The front of a UV detector has an opening through which the measuring cell is drawn out for cleaning. This part closes the opening, carries the cell and passes the two liquid lines.

- Datum: centre of the cell's M3 screw, which enters from the front and must not stand proud.
- Opening in the panel: 26 mm wide, 68 mm high, its centre 1.5 mm to the left of the datum.
- Behind the panel is a block 44 mm wide and 98 mm high, with M4 threads 41 mm above and below the datum.
- Two panel unions with M6 x 1 threads, 25.5 mm above and below.
- No room light may reach the cell round the edge.
- Users remove it often, with wet gloves.
- 300 a year.

Light sets the outline. At 44 x 96 mm the plate overlaps the opening by 14 mm above and below and by at least 7.5 mm at the sides, so light has no straight way in. Black anodising deals with what creeps along the gap.

The thickness comes from the threads: 3 mm gives the M6 x 1 unions three turns, enough for fittings tightened by hand. It also takes the M3 countersink, 1.7 mm deep, with 1.3 mm left beneath the head.

The two 4.5 mm holes at 41 mm lie on the block's threads, clear of the opening, so the plate is clamped against the panel near its ends.

It is a flat piece with five holes, so it is laser-cut from 5052 sheet, then drilled, tapped and countersunk. Corners are rounded to 2 mm for gloved fingers. Left sharp, the outer edges of both faces could slit a wet glove, so they are broken by 0.25 mm all round before the plate is anodised. At the narrower side, 7.25 mm of flat still lies on the panel to keep light out.

CAD program (CadQuery, mm):

```python
"""Cell plate."""

import cadquery as cq

CLEAR_M3 = 3.4
CLEAR_M4 = 4.5
SUNK_M3 = 6.8
EDGE_BREAK = 0.25  # on the outer edges, which gloved fingers meet
PLATE_W = 44
PLATE_H = 96
PLATE_T = 3
PLATE_SCREW = 41
PLATE_PORT = 25.5

plate = (
    cq.Workplane("XY")
    .box(PLATE_W, PLATE_H, PLATE_T, centered=(True, True, False))
    .edges("|Z")
    .fillet(2)
    .faces("|Z")
    .edges()
    .chamfer(EDGE_BREAK)  # round both faces, before the holes are cut
    .faces(">Z")
    .workplane(origin=(0, 0, PLATE_T))
    .pushPoints([(0, -PLATE_SCREW), (0, PLATE_SCREW)])
    .hole(CLEAR_M4)
    .faces(">Z")
    .workplane(origin=(0, 0, PLATE_T))
    .pushPoints([(0, -PLATE_PORT), (0, PLATE_PORT)])
    .hole(6)  # M6 for the unions
    .faces(">Z")
    .workplane(origin=(0, 0, PLATE_T))
    .cskHole(CLEAR_M3, SUNK_M3, 90)  # For ISO 10642 M3.
)

result = plate
```
